In a toy's battery bay two AA cells lie one above the other, pointing opposite ways. This part joins their ends at the front wall. Datum: midway between the cells, whose axes are 7.25 mm above and below.

Cells are 49.2 to 50.5 mm long in a bay of 54.9 mm, shared with similar contacts opposite. They are pushed in from below, the upper one first, past the lower one's place. One of 50.3 mm should be pressed with 1.2 to 1.5 N, and the shortest must still be touched. The current peaks at 1.6 A.

The wall has an undercut slot, open below and stopped 12.55 mm above the datum. It is 10.1 mm wide at the top and widens downward. The stop catches only the part's edges: between them the middle 8.4 mm is open up to the bay's roof, 14.8 mm above the datum. The part is pushed up it by hand and must stay without screws or glue. 200,000 a year.

Coil springs would catch a cell that slides in sideways, so each cell gets a leaf that is a ramp. One stamping in 0.25 mm spring steel, nickel plated for contact, makes plate and both leaves.

The leaves lie side by side, pointing opposite ways, with crests 7.25 mm from the middle, level with the cells' axes. Each rises 2.4 mm over a 12 mm run and ends in a tail sloping at 35°, so cells ride over from either side.

A leaf 2.6 mm wide has a rate of about 1.15 N/mm. Bending it 4.5° past its seated shape helps give the force, and at 1.5 N the root sees 6 × 1.5 × 12 / (2.6 × 0.25²) = 660 MPa, which suits spring steel.

The plate is 25.1 by 10 mm with small barbs near both ends. A point in the middle of each end adds 0.25 mm; the upper one passes the slot's stop through its open middle. The upper pair bites in the narrow top of the slot. Turned end for end the part is the same, so it can't be fitted upside down.

The model, in CadQuery:

```python
"""Bridge contact, drawn lying flat. The origin is on the wall, level with the datum; x points up the wall and z into the bay."""

import math
import cadquery as cq

STRIP = 0.25
CONTACT = (25.1, 10)
CONTACT_BARB, BARB_AT = (1.2, 0.25), 10
BRIDGE_TONGUE = (-4.75, 7.25, 2.6, 3)
BRIDGE_LANE = 1.6
TONGUE_RISE, TAIL_ANGLE, TONGUE_R, TONGUE_SLIT = 2.4, 35, 1.2, 0.6


def polar(radius, angle, centre=(0, 0)):
    return centre[0] + radius * math.cos(math.radians(angle)), centre[1] + radius * math.sin(math.radians(angle))


def contact_outline():
    """The corners of a contact's plate; barbs on its edges bite into the bay's slots."""
    top, half, (long, high) = CONTACT[0] / 2, CONTACT[1] / 2, CONTACT_BARB
    side = [(x + way * long / 2, half + high * (not way)) for x in (-BARB_AT, BARB_AT) for way in (-1, 0, 1)]
    end = [(top, long / 2), (top + high, 0)]
    start = [(-top - high, 0), (-top, long / 2)]
    upper = [*start, (-top, half), *side, (top, half), *end]
    return [*((x, -y) for x, y in upper if y), *reversed(upper)]


def tongue_window(tongue):
    """Where a tongue starts and ends in the flat strip."""
    root, crest, _, tail = tongue
    return root - TONGUE_SLIT, root + math.hypot(crest - root, TONGUE_RISE) + tail


BRIDGE = (contact_outline(), BRIDGE_TONGUE, ((1, BRIDGE_LANE), (-1, -BRIDGE_LANE)))


def contact(outline, tongue, lanes):
    """A plate with a long sprung tongue for each cell; the tongue and its tail are ramps that lead the cell in and out."""
    (root, crest, width, tail), (start, end) = tongue, tongue_window(tongue)
    plate = cq.Workplane("XY").polyline(outline).close().extrude(STRIP)
    for way, middle in lanes:
        window = (
            cq.Workplane("XY")
            .center(way * (start + end + TONGUE_SLIT) / 2, middle)
            .rect(end + TONGUE_SLIT - start, width + 2 * TONGUE_SLIT)
            .extrude(STRIP)
        )
        plate = plate.cut(window)

    corners = ((start, 0), (root, 0), (crest, TONGUE_RISE), polar(tail, -TAIL_ANGLE, (crest, TONGUE_RISE)))
    for way, middle in lanes:
        points = [cq.Vector(way * x, middle, STRIP / 2 + z) for x, z in corners]
        path = cq.Wire.makePolygon(points).fillet(TONGUE_R + STRIP / 2)
        strip = (
            cq.Workplane("YZ", origin=(way * start, middle, STRIP / 2))
            .rect(width, STRIP)
            .sweep(cq.Workplane(obj=path))
        )
        plate = plate.union(strip)
    return plate


result = contact(*BRIDGE)
```
